Four of these carry a 22 kg multicopter on its two skids. Each leans 22.5° sideways. Lengths count from the foot end.
- Skid fitting: bonded bore of 22.45 mm from 0 to 43, with an M4 bolt across at 25. The skid's axis lies 13 mm below the foot end.
- Hub socket: bonded bore of 22.45 mm from 333 to 373, with an M4 bolt across at 345.
- Both bolts run fore and aft.
- Clamp collars with a 22.35 mm bore grip the leg between the fittings.
- Worst landing: 216 N straight up at the skid's axis.
- Grass, gravel and rain. 400 a year.

The lean turns a vertical landing load into bending, which is greatest at the hub socket's mouth: 216 N × sin 22.5° × 346 mm = 28.6 N m.

A round drawn tube of 22.225 × 1.5 mm suits the bonded and the clamped bores. Its section modulus is 474 mm³, so the stress is 60 MPa, about a quarter of what 6061-T6 yields at. The margin is for landings that are worse than planned.

The tube is sawn to 373 mm and drilled with two 4.1 mm cross holes, at 25 and 345 mm. They run fore and aft while the leg bends sideways, so they lie where the bending stress is near zero. Anodising protects the surface.

CAD program (OpenSCAD, mm):

```openscad
// Leg.

$fn = 96;

TUBE_WALL = 1.5;
LEG_D = 22.225;
LEG_FOOT = 13;
LEG_TOP = 386;
TEE_BOLT = 38;
LEG_BOLT = 358;
HOLE_D = 4.1;
length = LEG_TOP - LEG_FOOT;
eps = 0.01;

module tube(d, wall, length) {
    linear_extrude(length)
        difference() {
            circle(d = d);
            circle(d = d - 2 * wall);
        }
}

// A hole along x, through both walls of the tube.
module cross_hole(d, z) {
    translate([0, 0, z])
        rotate([0, 90, 0])
            cylinder(d = HOLE_D, h = d + 2 * eps, center = true);
}

difference() {
    tube(LEG_D, TUBE_WALL, length);
    for (at = [TEE_BOLT, LEG_BOLT])
        cross_hole(LEG_D, at - LEG_FOOT);
}
```
